Behind the 36 mm brake of a robot's wrist drive a steel plate shields a magnetic encoder from the brake coil's field, and it needs a gap of 1 mm to the brake that does not conduct that field; 160 are wanted a year. From the shaft's axis, M2 screws pass through shield and gap into the brake at (±15, ±5.5) mm and also hold a read head and a block of the same size, each 9 mm long and 16 mm wide, that start 10.5 mm from the axis on opposite sides. A sleeve of 16 mm diameter turns in the middle.

The gap must be filled by something that is not magnetic and does not creep under screws, or the read heads would lose their height. Aluminium 5052-H32 sheet of 1 mm does both, and its stock thickness is the gap.

The outline backs up what is clamped above it. A strip of 39 × 17 mm reaches to the outer ends of head and block and is 0.5 mm wider than they are on each side. A disc of 23 mm in the middle keeps metal round the bore, which at 17 mm clears the turning sleeve by 0.5 mm. Four holes of 2.3 mm pass the screws.

It is flat and has no fits, so it is cut by laser and tumbled to take off the burr, which would otherwise tilt the stack.

The part in CadQuery (millimetres):

```python
"""Wrist shield spacer."""

import cadquery as cq

CLEAR = {2: 2.3, 2.5: 2.8, 3: 3.4, 4: 4.5, 5: 5.5, 6: 6.6, 8: 9}
READER = (9, 16, 3.5)
READER_GAP = 0.5
READER_HOLES = (4.5, 5.5)
W_READERS_AT = (0, 180)
SHIELD_T = 1
SHIELD_LAP = (5, 1.5)
W_SHAFT_END_R = 7
W_CODE_R = 10


def reader_spots(code_r, angles=(0,)):
    return [
        (
            cq.Location((0, 0, 0), (0, 0, 1), angle)
            * cq.Location((code_r + READER_GAP + READER_HOLES[0], side * READER_HOLES[1], 0))
        ).toTuple()[0][:2]
        for angle in angles
        for side in (1, -1)
    ]


def make_shield(shaft_r, code_r, lap, angles):
    """A disc round the brake's hub, with a tab under each read head."""
    tabs = (
        cq.Workplane("XY")
        .rect(2 * (code_r + READER_GAP + READER[0]), READER[1] + 1)
        .extrude(SHIELD_T)
        .edges("|Z")
        .fillet(1.5)
        .rotate((0, 0, 0), (0, 0, 1), angles[0])
    )
    return (
        cq.Workplane("XY")
        .circle(code_r + lap)
        .extrude(SHIELD_T)
        .union(tabs)
        .faces(">Z")
        .workplane(origin=(0, 0, 0))
        .hole(2 * (shaft_r + 1.5))
        .pushPoints(reader_spots(code_r, angles))
        .hole(CLEAR[2])
    )


result = make_shield(W_SHAFT_END_R, W_CODE_R, SHIELD_LAP[1], W_READERS_AT)
```
